- Joins a robot's wrist to its forearm tube and passes cables and air; the wrist must come off as a unit.
- Datum: the wrist's flat rear face and the forearm's axis.
- Tube: 86 by 76 mm, ends 4 mm behind the datum; six radial M5 screw holes 16 mm behind it, two of them in line with the 56.6 mm between the wrist's threads.
- Wrist: four M4 threads at 56.6 by 30 mm, two 4 mm pin holes on a 62 mm circle, in line with the 30 mm.
- Four cable receptacles, M16 × 1.5, with 20 mm bodies, facing rearward.
- An M8 air fitting with a round 9 mm body, 21.5 mm off the axis in line with the 56.6 mm; the air returns through this part.
- A cable bracket (two M4, 11 mm apart, 32 mm off the axis) and an M4 earth screw, both at the rear.
- Load if the gun strikes something sideways with the arm stretched: 215 N m bending, 56 N m twist.
- 60 a year.

This is a thick ring with a web across it, turned from 6061-T6 bar. The ring fills the tube's bore for 24 mm, and a 4 mm rim covers the tube's end.

A 52 mm bore from the front leaves a 12 mm wall. The wrist's screws, pins, bracket and earth screw all find solid metal there. Long M4 screws go in from the rear with their heads sunk. The bending puts 215 / 0.030 / 2 = 3.6 kN on each.

The web lies 22 mm behind the front face, which leaves room for the motors' leads. It is 6 mm thick, four turns of the receptacles' thread. On a 32 mm circle their bodies clear each other by 2.6 mm. The air fitting fits between two of them, and a 10 mm hole in the middle lets the air back.

The part in build123d (millimetres):

```python
"""Wrist adapter.

z runs forward along the forearm's axis, and the wrist's rear face lies at z = 296. The 56.6 mm between the wrist's screws lie along x."""

import math
from collections import namedtuple
from types import SimpleNamespace as Sizes
from build123d import *

axes = Sizes(foot=670, ahead=160, shoulder=520, upper_arm=525, rise=80, forearm=610, flange=90)
limits = Sizes(waist=(-170, 170), shoulder=(-135, 90), elbow=(-80, 168), roll=(-185, 185), pitch=(-120, 120), flange=(-360, 360))
PITCH = {3: 0.5, 4: 0.7, 5: 0.8, 6: 1, 8: 1.25, 10: 1.5, 12: 1.75, 16: 1.5, 20: 1.5}  # M16 and M20 are the round connectors' fine threads
CLEAR = {3: 3.4, 4: 4.5, 5: 5.5, 6: 6.6, 8: 9, 10: 11, 12: 13}
SEAT = {3: 6, 4: 8, 5: 10, 6: 11, 8: 15, 10: 18, 12: 25}
slip = 0.04  # off the diameter of a pilot
lead = 0.5  # lead-in chamfer
zero = Sizes(w=5, depth=3, pin=4, pin_in=5, waist=105, roll=90, pitch_r=35.5, flange_r=21)
large = Sizes(flange=190, flange_t=22, pilot=160, nose=150, out=130, face=40, case_pcd=176, case_m=8, out_pcd=100, out_m=10)
small = Sizes(flange=145, flange_t=18, pilot=122, nose=116, out=100, face=36, case_pcd=135, case_m=6, out_pcd=76, out_m=8)
pin_collar = Sizes(over=2, t=1.8, seat_over=3, seat_depth=2)  # over the pin's diameter; it lies in a counterbore, shut in by the mating face
base = Sizes(foot=300, foot_t=30, foot_corner=20, r=139.5, top=264, wall=10.5, top_r=123, mouth=220, deck=223, deck_t=20, deck_r=116, deck_bore=60,
             rear=215, rear_w=210, rear_wall=14, window=(120, 80), window_z=175, passage=(140, 60, 188), bolt_pcd=360, dowel_pcd=320, dowel_angle=135, purge_pcd=190, jacks=(95, 132))
seal_ring = Sizes(d=271, t=13, crown=15, gap=1, pcd=259, screws=12)
waist_plate = Sizes(d=230, spigot=192, spigot_l=3, pcd=212)
seal_ring.bore = waist_plate.d + 2 * seal_ring.gap
turret = Sizes(r=118, neck=150, wall=8, rim_t=25, notch=90, drum=101, near=60, far=150, far_t=18, cheek=58, tail=(55, 78), opening=18,
               brow=(-150, 238, 92), back=(18, 180, 101), chin=146, ports=(25, 166))
turret.z = base.top + seal_ring.crown + seal_ring.gap
turret.axis = axes.shoulder - turret.z
shoulder_hub = Sizes(r=103, z=0, mount=turret.near, reducer=large, skirt=194, room=170, deck_t=17, clip=70, earth=-52, cap=198, cap_pcd=184, flare=(90, 45, 92),
                     stop=300, stop_top=56, pad_t=16, dowel_l=28, turns=limits.shoulder, notch=270, ledge=Sizes(r=64, h=10))
elbow_hub = Sizes(r=84, z=axes.upper_arm, mount=68, reducer=small, skirt=150, room=132, deck_t=13, clip=-52, cap=162, cap_pcd=146, flare=(76, 30, 62),
                  stop=120, stop_top=40, pad_t=12, dowel_l=20, turns=[-a for a in limits.elbow[::-1]], notch=90)
hub_stop = Sizes(half=27, dowels=6, play=1, past=0.5, corner=6.5)  # half, dowels and past in degrees
elbow = Sizes(half=66, pad=elbow_hub.mount, pad_r=76, front=180, front_t=16, rear=117, bottom=85, chin=(168, 8), slope=0.66, round=60, wall=7, edge=10, far_t=12, opening=16, sill=144, bore=100)
tube = Sizes(d=86, bore=76, start=73, screws=6, screw_in=12)
adapter = Sizes(t=4, spigot_l=24, bore=52, screws=(30, 56.6), web=6, way=10, plugs=32, earth=30, dowels=62, dowel=4, dowel_in=6)
wrist_plug = Sizes(m=16, thread_l=8, length=45)
lance = Sizes(d=4, wall=0.5, r=21.5, length=82, seat=5, m=8, fitting=9, fitting_l=14)
fork = Sizes(r=40, rear=134, rear_h=33, corner=2, half=63.5, slot=27, web=28, chamber=52, room=(41, 48), room_r=10.5, travel=2, seat=48, unit=36,
             motors=(66, 106.5), way=20, way_z=14.5, bearing=37, lip=1, seat_lead=0.3, cover_t=3, cover_edge=1.5, cover_screws=((46, 31), (129, 28.3)), gasket_t=0.5, pulley=53)
tube.end = axes.forearm - elbow.front - fork.rear - adapter.t
harness_clip = Sizes(cable=26, t=1.5, w=12, screw=20)
trunk_clamp, table_clamp, arm_clamp, wrist_clamp, tube_clamp = (Sizes(cable=d, t=2, w=12, screw=screw) for d, screw in ((21, 18), (20, 18), (16, 15), (11, 13), (8, 11)))
wrist_bracket = Sizes(w=20, foot=14.5, leg=108, screws=(5.5, 10), aside=5, clamp=100, off_axis=22)


def polar(r, degrees):
    return Vector(r * math.cos(math.radians(degrees)), r * math.sin(math.radians(degrees)))


def closed(spans):
    """The face inside spans, which are points, chamfers (two points) or arcs (three), joined by lines."""
    edges = []
    for span, after in zip(spans, spans[1:] + spans[:1]):
        if len(span) == 3:
            edges.append(Edge.make_three_point_arc(*span))
        elif len(span) == 2:
            edges.append(Edge.make_line(*span))
        if (after[0] - span[-1]).length > 1e-6:
            edges.append(Edge.make_line(span[-1], after[0]))
    face = Face(Wire(edges))
    return face if face.normal_at().Z > 0 else -face


def outline(corners):
    """A face through corners (x, y) or (x, y, size): a positive size rounds the corner, a negative one chamfers it."""
    spans = []
    for before, corner, after in zip(corners[-1:] + corners[:-1], corners, corners[1:] + corners[:1]):
        p, size = Vector(corner[:2]), corner[2] if len(corner) > 2 else 0
        u, v = (Vector(before[:2]) - p).normalized(), (Vector(after[:2]) - p).normalized()
        half = math.radians(u.get_angle(v)) / 2
        if size > 0:
            reach = size / math.tan(half)
            spans.append([p + u * reach, p + (u + v).normalized() * (size / math.sin(half) - size), p + v * reach])
        else:
            spans.append([p - u * size, p - v * size] if size else [p])
    return closed(spans)


UP = Rot(0, 0, 0)
DOWN = Rot(180, 0, 0)
REAR = Rot(0, 90, 0)
HANGING = (Align.CENTER, Align.CENTER, Align.MAX)


def facing(way, points):
    return [Pos(*p) * way for p in points]


def ring(pcd, count, z, way=UP, start=0, frame=Location()):
    return [frame * Pos(*tuple(polar(pcd / 2, start + 360 * k / count))[:2], z) * way for k in range(count)]


def corners(w, h, z, way=UP, x=0, y=0):
    return facing(way, [(x + i * w / 2, y + j * h / 2, z) for i, j in ((-1, -1), (1, -1), (1, 1), (-1, 1))])


def radial(d, z, angles):
    return [Rot(0, 0, a) * Pos(d / 2, 0, z) * REAR for a in angles]


Holes = namedtuple("Holes", "kind places d depth through seat seat_depth", defaults=(False, 0, 0))


def tapped(places, m, depth, through=False):
    return Holes("tap", places, m, depth, through)


def cleared(places, m, depth, seat_depth=0):
    return Holes("drill", places, CLEAR[m], depth, True, SEAT[m] * bool(seat_depth), seat_depth)


def reamed(places, d, depth, through=False):
    return Holes("ream", places, d, depth, through)


def collared(places, d, depth, through=False):
    """Reamed for a diamond pin, and counterbored for its collar."""
    return Holes("ream", places, d, depth, through, d + pin_collar.seat_over, pin_collar.seat_depth)


def pilot(h):
    """Diameter and depth of the drilled hole that a tap or reamer follows."""
    return (h.d - PITCH[h.d], h.depth + 2.5 * PITCH[h.d]) if h.kind == "tap" else (h.d - 0.2, h.depth + 0.5)


def cut_holes(holes):
    """Cuts a table of holes into the piece that is being built."""
    for h in holes.values():
        with Locations(*h.places):
            Cylinder(h.d / 2, h.depth, align=HANGING, mode=Mode.SUBTRACT)
            if h.kind in ("tap", "ream") and not h.through:
                Cylinder(pilot(h)[0] / 2, pilot(h)[1], align=HANGING, mode=Mode.SUBTRACT)
            if h.kind == "sink":
                with Locations((0, 0, 0.2)):
                    Cone(h.d / 2, h.seat / 2 + 0.2, (h.seat - h.d) / 2 + 0.2, align=HANGING, mode=Mode.SUBTRACT)
            elif h.seat:
                Cylinder(h.seat / 2, h.seat_depth, align=HANGING, mode=Mode.SUBTRACT)


def turn(profile, mode=Mode.ADD, frame=Location()):
    """Revolves corners (r, z) about z, in the piece that is being built."""
    revolve(frame * Rot(0, 0, 37) * (Plane.XZ * outline(profile)), Axis.Z.located(frame), mode=mode)


def bracket_screws(b, frame=Location()):
    """The holes under a bracket's foot."""
    return [frame * Pos(s * b.screws[0], b.screws[1], 0) for s in (-1, 1)]


shoulder_hub.holder, elbow_hub.holder = arm_clamp, harness_clip
for h in (shoulder_hub, elbow_hub):
    h.stop_r, h.lug_z = h.reducer.nose / 2 + hub_stop.play, h.reducer.flange_t + h.reducer.case_m + hub_stop.play
    h.stop_ring = (h.stop_r + hub_stop.play, h.skirt / 2 - 1.5 * hub_stop.play)
    h.pad_angle, h.pad_h = math.degrees(2 * h.pad_t / sum(h.stop_ring)), h.stop_top - h.lug_z
    h.stop_seat = h.stop_top - h.reducer.case_m - hub_stop.play
    h.groove_z = h.stop_top + hub_stop.play
tube_screws = [30 + 360 * k / tube.screws for k in range(tube.screws)]
adapter.rear, adapter.front = tube.end - adapter.spigot_l, tube.end + adapter.t
adapter_bracket = Pos(0, -wrist_bracket.off_axis, adapter.rear) * DOWN
ADAPTER_HOLES = {"fork screws": cleared(corners(*adapter.screws[::-1], adapter.rear, DOWN), 4, adapter.spigot_l + adapter.t, 6),
                 "dowel": reamed(ring(adapter.dowels, 1, adapter.front, start=90), adapter.dowel, adapter.dowel_in),
                 "diamond pin": collared(ring(adapter.dowels, 1, adapter.front, start=270), adapter.dowel, adapter.dowel_in),
                 "bonding screw": tapped(facing(DOWN, [(0, adapter.earth, adapter.rear)]), 4, 9),
                 "plugs": tapped(ring(adapter.plugs, 4, adapter.rear, DOWN, 45), wrist_plug.m, adapter.web, True),
                 "lance": tapped(facing(DOWN, [(lance.r, 0, adapter.rear)]), lance.m, adapter.web, True),
                 "bracket screws": tapped(bracket_screws(wrist_bracket, adapter_bracket), 4, 9),
                 "tube screws": tapped(radial(tube.bore, tube.end - tube.screw_in, [a + 30 for a in tube_screws]), 5, (tube.bore - adapter.bore) / 2 + 0.3, True)}


def adapter_profile():
    a, spigot = adapter, (tube.bore - slip) / 2
    return [(a.way / 2, a.rear, -lead), (spigot, a.rear, -1), (spigot, tube.end), (tube.d / 2, tube.end), (tube.d / 2, a.front, 1.5), (a.bore / 2, a.front, -lead),
            (a.bore / 2, a.rear + a.web), (a.way / 2, a.rear + a.web, -lead)]


fork.vee = limits.pitch[1] - 90
profile = adapter_profile()
holes = ADAPTER_HOLES
notches = ()

with BuildPart() as part:
    turn(profile)
    for notch_floor in notches:
        extrude(notch_floor, zero.depth, mode=Mode.SUBTRACT)
    cut_holes(holes or {})

result = part.part
```
